We need a shell over a small quadcopter's electronics that also carries its camera and aerial and takes the knocks in a crash. Sizes are in mm from the centre of its rim, nose to -y, z up. It rests on rubber pads, 4.2 across, at (±18, 0) and (0, 18), under 1.4 screws with 2.7 heads. The camera's mount hangs from two 1.4 screws at (±7.4, -6, 15.3), which lean 10° forward. The camera pivots at y -10.8, z 12.8 and looks 15 to 45° up. Its 8.4 lens ends 5.2 ahead of the pivot and 2.5 below; a driver must reach clamping screws 6 below the pivot from each side. An aerial clip hooks two legs, 1.5 x 4.2, into the roof at (±2.8, 3.1, 17.6). Behind it a thin cable enters, to a plug at (0, 12.8) that fingers press home. Propellers of 40 turn round (±26.5, ±26.5). Yearly number: 1,000.

The shell must be thin, take knocks and hold screws at set places. PP bends without cracking, and 1,000 a year suit a mould.

The wall is about 1 mm. It grows to 1.3 mm in the nose, where the melt enters, and to about 1.9 mm at the brows' front corners, where a slight sink may show. The mould opens 10° forward of upright, so the core clears the overhanging brows and forms the two camera bosses in line with their screws. Each boss has a 1.15 mm pilot, 3.3 mm deep.

Slides form the lens opening and the cheek windows, through which a driver reaches the clamping screws. Large side arches save weight and let a finger in to the aerial's plug. The cable enters by a window in the rear roof.

Three lugs, 1.1 mm thick, take the screws. The front of the scoop round the rear screw's head leans 11° forward, since the pull leans 10°: at 7° it would catch in the mould by about 0.2 mm. The rear window's tip lies at y 15, which leaves about 0.8 mm of wall to the scoop; a tip at y 16.2 would leave about 0.3 mm beside a scoop of 7°, and would break into one of 11°. The nose is narrow, to stay clear of the front propellers. Slots of 1.7 x 4.4 mm receive the clip's legs.

CAD program (FreeCAD, mm):

```python
"""Canopy."""

import math
import FreeCAD as App
import Part
from FreeCAD import Vector

SIDES = (1, -1)
POST_AT = 18  # whoop board pattern, 25.5 square, turned 45 degrees
CLEAR_D = 1.6  # for 1.4 screws
PILOT_D = 1.15  # a 1.4 screw forms its own thread here, and the plastic locks it
CANOPY_ROWS = (
    ((-22.8, -1), (4.7, -19.9, -1), (5.9, -17.1, -1), (6.9, -15.7, -1), (7.7, -14.4, -1), (8.6, -13.1)),
    ((-21.6, 7.2), (5.4, -19.3, 5.5), (7, -16.8, 5.3), (7.4, -15.1, 3.3), (7.9, -13.7, 1.3), (8.9, -12.3)),
    ((-19.3, 13.8), (6.2, -18, 11), (8.4, -15.7, 10.2), (8.3, -13.7, 6.4), (8.6, -12.4, 2.6), (9.7, -10.9)),
    ((-16.3, 18.5), (7.3, -15.8, 15.5), (9.9, -13.5, 13.7), (9.6, -11.5, 8.4), (9.8, -10.1, 3.3), (11.7, -9)),
    ((-12.2, 20.5), (8.6, -12.5, 18.2), (11.2, -10.3, 15.6), (10.9, -8.6, 9.4), (11.6, -7.4, 3.7), (14.6, -6.7)),
    ((-6.9, 20.6), (9.8, -7.8, 18.9), (12.1, -5.9, 15.9), (12, -5, 9.8), (13.7, -4.4, 3.8), (17.6, -4.4)),
    ((-1, 19.7), (10.2, -2.1, 17.8), (11.8, -0.7, 15.1), (12.5, -0.9, 9.8), (15, -1.1, 3.9), (18.2, -1.7)),
    ((4.8, 17.5), (9.2, 4.2, 15.6), (10.3, 4.8, 13.6), (12.1, 3.6, 9), (14.3, 2.5, 3.9), (16.8, 1.4)),
    ((10.2, 13.6), (7.3, 10, 12.1), (8.3, 10.2, 11.1), (10.6, 8.2, 7.1), (12.1, 6.4, 3), (14.1, 4.6)),
    ((14.7, 7.5), (5, 14.7, 6.7), (5.9, 14.6, 6.4), (8.3, 12.3, 3.8), (9.5, 10, 1.4), (10.5, 7.8)),
    ((18.6, -1), (2.4, 18.1, -1), (3.2, 17.7, -1), (5.3, 15.5, -1), (6.8, 13.3, -1), (8, 11.1)),
)
DRAW = 10  # the mould opens so far forward of upright, and its core thus clears the brows
ROOM_ROWS = (
    ((-21.6, -1.5), (3.2, -19.6, -1.5), (4.6, -17.1, -1.5), (5.9, -15.1, -1.5), (6.8, -14.2, -1.5), (7.7, -12.6)),
    ((-20.4, 6.7), (4.1, -18.7, 5.3), (5.3, -16.8, 5.8), (6.5, -14.4, 2.6), (6.9, -13.6, 0.7), (8.2, -11.9)),
    ((-18.2, 13.2), (5.2, -17.1, 10.7), (6.3, -15.8, 11.2), (7.7, -12.6, 5.4), (7.8, -12.1, 1.6), (8.8, -10.5)),
    ((-15.5, 17.8), (6.5, -15.2, 15.1), (7.8, -13.5, 15), (9.3, -9.7, 7.3), (9.2, -9.5, 2.1), (10.4, -8.3)),
    ((-11.8, 19.5), (7.7, -12.2, 17.6), (9.7, -9.8, 16), (10.5, -7.1, 8.7), (11, -6.9, 2.9), (13.5, -6.2)),
    ((-6.8, 19.5), (8.9, -7.7, 18.2), (10.8, -5.6, 15.7), (11.3, -4.2, 9.3), (12.8, -4.2, 3.4), (16.7, -4.1)),
    ((-1.2, 18.7), (9.5, -2.3, 17), (10.6, -0.6, 14.7), (11.6, -0.9, 9.7), (13.9, -1.3, 3.9), (17.5, -1.8)),
    ((4.4, 16.6), (8.6, 3.7, 14.9), (9.4, 4.6, 13.1), (11, 3.6, 9.3), (13.1, 2, 4.5), (16.2, 1)),
    ((9.7, 12.8), (6.8, 9.4, 11.6), (7.2, 9.8, 10.8), (8.9, 8.3, 7.8), (10.6, 5.8, 4.2), (13.6, 4)),
    ((13.9, 7), (4.2, 14, 6.3), (4.4, 14.1, 6.1), (6.4, 12.8, 4.3), (8, 10.4, 2.9), (10.1, 7)),
    ((17.9, -1.5), (1.6, 17.4, -1.5), (1.8, 17.3, -1.5), (3.2, 16.7, -1.5), (5.3, 14.3, -1.5), (7.4, 10.1)),
)
BAND_HOLLOW = 0.07  # of the band's width, between shoulder and brow
CREASE = 0.075  # of the roof's fall: each half is so much flatter than one vault, and they meet in a ridge
ARCH_AT = (3.3, -2.4)  # the side arches fan out from here
ARCH = ((0, 5.4), (2.5, 7.1), (8, 8.7), (17, 10.2), (28, 11.2), (40, 11.8), (51, 11.9), (61, 11.2), (70, 9.2), (78, 6.1), (85, 3), (90, 0.6))  # angle, height
CURL_FROM, CURL_R = 13.4, 2.8  # the arch's foot curls into the side lug
LUG_D, LUG_T, LUG_EDGE, LUG_DRAFT = 6.4, 1.1, 0.35, DRAW + 1
LUGS = ((POST_AT, 0), (-POST_AT, 0), (0, POST_AT))
LUG_WEB = ((9, -10.6), (12.6, -2.2))  # a side lug's edges run on straight to these points
SCOOP_D, SCOOP_LEAN = 3.1, DRAW + 1  # round the rear screw's head; its front leans past the pull, to leave the mould
LENS_OPENING = ((0, 20), (2.1, 19.7), (4, 18.6), (5, 16.6), (4.9, 14.2), (3.8, 12.1), (2, 10.9), (0, 10.6))  # its left half, across and up in LENS_PLANE
LENS_PLANE = App.Placement(Vector(), App.Rotation(Vector(1, 0, 0), 90 + DRAW / 2))
SIDE_PLANE = App.Placement(Vector(), App.Rotation(Vector(1, 1, 1), 120))  # y across, z up, facing +x
CHEEK_WINDOW = ((-6, 7), (-7.9, 10), (-11.6, 9.5), (-13.7, 5), (-12, 2), (-8, 2.4))  # (y, z)
SIDE_HOLE_AT, SIDE_HOLE_D = (-1.3, 12.4), 2.2
BROW_SLOT_AT, BROW_SLOT = (6.7, -10.8, 19.3), (1.5, 4.1)
CLIP_SLOT_AT, CLIP_SLOT = (2.8, 3.1, 17.6), (1.7, 4.4)
REAR_WINDOW, REAR_WINDOW_TIP, REAR_WINDOW_R = (5.2, 10.2, 13), 15, 1  # a front corner, and the tip's y, which leaves a wall to the scoop
BOSS_AT, BOSS_D, BOSS_DEEP = (7.4, -6, 15.3), 3, 3.3  # for the camera bracket


def mirrored(points):
    """A closed run of points from its half at +x, which starts and ends on the middle."""
    return [*points, *((-x, *rest) for x, *rest in points[-2:0:-1])]


def polar(r, angle, at=(0, 0)):
    return (at[0] + r * math.cos(math.radians(angle)), at[1] + r * math.sin(math.radians(angle)))


def tangent_point(point, centre, r, way):
    """Where a line from point touches a circle; way 1 passes it anticlockwise."""
    dx, dy = point[0] - centre[0], point[1] - centre[1]
    return polar(r, math.degrees(math.atan2(dy, dx) + way * math.acos(r / math.hypot(dx, dy))), centre)


def bisector(before, at, after):
    """The direction that halves a corner, and half the corner's angle."""
    u, v = (before - at).normalize(), (after - at).normalize()
    return (u + v).normalize(), u.getAngle(v) / 2


def spline(points, periodic=False):
    """A curve through points, with a whole parameter at each."""
    count = len(points) + (1 if periodic else 0)
    curve = Part.BSplineCurve()
    curve.interpolate(Points=points, PeriodicFlag=periodic, Parameters=[float(i) for i in range(count)])
    return curve


def mirror_x(shape):
    return shape.mirror(Vector(0, 0, 0), Vector(1, 0, 0))


def canopy_body(depth=0):
    """The solid under the canopy's outside (depth 0), under its inside (1), or between them."""
    table = lambda rows: [[Vector(0, *row[0]), *(Vector(*p) for p in row[1:5]), Vector(*row[5], rows[0][0][1])] for row in rows]
    grid = [[p + (q - p) * depth for p, q in zip(*pair)] for pair in zip(table(CANOPY_ROWS), table(ROOM_ROWS))]
    rails = [spline(list(rail)) for rail in zip(*grid)]
    flip, steps, sections = lambda p: Vector(-p.x, p.y, p.z), 2 * (len(grid) - 1), []
    for k in range(steps + 1):
        ridge, shoulder, brow, *side = (rail.value(k / 2) for rail in rails)
        band = brow - shoulder
        out = band.cross(rails[1].getD1(k / 2)[1]).normalize()
        hollow = out * (band.Length * BAND_HOLLOW * math.sin(math.pi * k / steps) * (1 - depth))
        fall = Vector(0, shoulder.y, shoulder.z) - ridge
        roof = ridge + Vector(shoulder.x / 2, 0, 0) + fall * (0.25 + CREASE * math.sin(math.pi * k / steps) ** 2 * (1 - depth))
        runs = [[ridge, roof, shoulder], [shoulder, (shoulder + brow) * 0.5 - hollow, brow], [brow, *side]]
        runs = [*runs, [side[-1], flip(side[-1])], *([flip(p) for p in run[::-1]] for run in runs[::-1])]
        sections.append(Part.Wire([spline(run).toShape() for run in runs]))
    return Part.makeLoft(sections, True, False, False, 8)


def canopy_arch(side):
    """What the arch takes out of one side."""
    sections = []
    for angle, height in ARCH:
        near, far = (polar(r, angle, ARCH_AT) for r in (4, 24))
        sections.append(Part.makePolygon([Vector(*near, -3), Vector(*far, -3), Vector(*far, height), Vector(*near, height), Vector(*near, -3)]))
    arch = Part.makeLoft(sections, True, False, False, 8)
    curl = Part.makeBox(20, CURL_R + 0.8, CURL_R + LUG_T + 3.7, Vector(CURL_FROM, ARCH_AT[1] - 1, -4))
    curl = curl.cut(Part.makeCylinder(CURL_R, 20, Vector(CURL_FROM, ARCH_AT[1] + CURL_R - 0.02, LUG_T + CURL_R - 0.1), Vector(1, 0, 0)))
    arch = arch.cut(curl)
    return arch if side > 0 else mirror_x(arch)


def flared(points, plane, start, length, flare=1.5):
    """A plug through points that widens along the plane's normal."""
    points = [Vector(*p) for p in points]
    middle = sum(points, Vector()) * (1 / len(points))
    rings = []
    for d in (0, length):
        by = d * math.tan(math.radians(flare))
        grown = [p + (p - middle).normalize() * by + Vector(0, 0, start + d) for p in points]
        rings.append(Part.Wire([spline([plane.multVec(p) for p in grown], True).toShape()]))
    return Part.makeLoft(rings, True, True)


def canopy_windows(reach=30):
    """The openings that face sideways and forward: left, right and lens."""
    hole = [polar(SIDE_HOLE_D / 2, a, SIDE_HOLE_AT) for a in range(0, 360, 45)]
    left = [flared(CHEEK_WINDOW, SIDE_PLANE, 5, reach), flared(hole, SIDE_PLANE, 9.6, reach)]
    return [*left, *(mirror_x(plug) for plug in left), flared(mirrored(LENS_OPENING), LENS_PLANE, 12, reach, DRAW / 2 + 1.5)]


def drawn_at(x, y, z):
    """A place in the canopy, with its z along the mould's pull."""
    return App.Placement(Vector(x, y, z), App.Rotation(Vector(1, 0, 0), DRAW))


def rear_window(z):
    """Its outline at that height; the front edge leans with the pull."""
    x, y, at = REAR_WINDOW
    front = y + (at - z) * math.tan(math.radians(DRAW + 1))
    half = x * (REAR_WINDOW_TIP - front) / (REAR_WINDOW_TIP - y)
    corners = [Vector(-half, front, z), Vector(half, front, z), Vector(0, REAR_WINDOW_TIP, z)]
    arcs = []
    for i, corner in enumerate(corners):
        before, after = corners[i - 1], corners[(i + 1) % 3]
        inward, angle = bisector(before, corner, after)
        run = REAR_WINDOW_R / math.tan(angle)
        arcs.append((
            corner + (before - corner).normalize() * run,
            corner + inward * (REAR_WINDOW_R / math.sin(angle) - REAR_WINDOW_R),
            corner + (after - corner).normalize() * run,
        ))
    edges = []
    for arc, following in zip(arcs, arcs[1:] + arcs[:1]):
        edges += [Part.Arc(*arc).toShape(), Part.LineSegment(arc[2], following[0]).toShape()]
    return Part.Wire(edges)


def canopy_vents():
    """The openings that face up: brow slots, clip slots, rear window and the scoop of the rear screw."""
    window = [rear_window(z) for z in (LUG_T + 1, REAR_WINDOW[2] + 4)]
    scoop = []
    for up in (0, 6):
        lean = up * math.tan(math.radians(SCOOP_LEAN)) / 2
        circle = Part.Circle(Vector(0, POST_AT - lean, LUG_T + up), Vector(0, 0, 1), SCOOP_D / 2 + lean)
        scoop.append(Part.Wire([circle.toShape()]))
    vents = [Part.makeLoft(window, True, True), Part.makeLoft(scoop, True, True)]
    for (x, y, z), (width, length) in ((BROW_SLOT_AT, BROW_SLOT), (CLIP_SLOT_AT, CLIP_SLOT)):
        slot = Part.makeBox(width, length, 6, Vector(-width / 2, -length / 2, -3))
        slot = slot.makeFillet(0.3, [e for e in slot.Edges if e.BoundBox.ZLength > 5])
        vents += [slot.transformed(drawn_at(s * x, y, z).toMatrix()) for s in SIDES]
    return vents


def lug_pins():
    """The screw holes, which widen downward."""
    return [Part.makeCone(CLEAR_D / 2 + LUG_T * math.tan(math.radians(LUG_DRAFT)), CLEAR_D / 2, LUG_T, Vector(*at, 0)) for at in LUGS]


def canopy_lugs():
    inset = LUG_T * math.tan(math.radians(LUG_DRAFT))
    up = Vector(0, 0, LUG_T)

    # a side lug: its round end, and the web that runs on from it
    centre = Vector(*LUGS[0], 0)
    front, back = (Vector(*tangent_point(end, LUGS[0], LUG_D / 2, way), 0) for end, way in zip(LUG_WEB, SIDES))
    start, end = (math.degrees(math.atan2(p.y - centre.y, p.x - centre.x)) for p in (front, back))
    side = Part.makeCone(LUG_D / 2, LUG_D / 2 - inset, LUG_T, centre, Vector(0, 0, 1), (end - start) % 360)
    side.rotate(centre, Vector(0, 0, 1), start)
    foot = [centre, front, *(Vector(*p, 0) for p in LUG_WEB), back]
    top = [centre + up, front + (centre - front).normalize() * inset + up]
    for i in (2, 3):
        inward, angle = bisector(*foot[i - 1:i + 2])
        top.append(foot[i] + inward * (inset / math.sin(angle)) + up)
    top.append(back + (centre - back).normalize() * inset + up)
    web = Part.makeLoft([Part.makePolygon(points + points[:1]) for points in (foot, top)], True, True)
    side = side.fuse(web).removeSplitter()

    rear = Part.makeCone(LUG_D / 2, LUG_D / 2 - inset, LUG_T, Vector(*LUGS[2], 0))
    side, rear = (lug.makeFillet(LUG_EDGE, [e for e in lug.Edges if e.BoundBox.ZMin > LUG_T - 0.01]) for lug in (side, rear))
    return [side, mirror_x(side), rear]


def canopy_room():
    boss = Part.makeCone(BOSS_D / 2, BOSS_D / 2 + 0.1, 6)
    boss = boss.cut(Part.makeCylinder(PILOT_D / 2, BOSS_DEEP))
    bosses = [boss.transformed(drawn_at(s * BOSS_AT[0], *BOSS_AT[1:]).toMatrix()) for s in SIDES]
    wall = Part.makeCone(SCOOP_D / 2 + 0.75, SCOOP_D / 2 + 0.95, 10)  # the wall behind the scoop
    bosses.append(wall.transformed(drawn_at(0, POST_AT + 0.5, -2).toMatrix()))
    return canopy_body(1).cut(bosses)


def make_canopy():
    canopy = canopy_body().common(Part.makeBox(60, 60, 40, Vector(-30, -30, 0)))
    canopy = canopy.cut([canopy_arch(side) for side in SIDES])
    canopy = canopy.multiFuse(canopy_lugs()).removeSplitter()
    canopy = canopy.cut(canopy_room())
    canopy = canopy.cut(canopy_windows())
    canopy = canopy.cut(canopy_vents())
    return canopy.cut(lug_pins())


result = make_canopy()
Part.show(result)
```
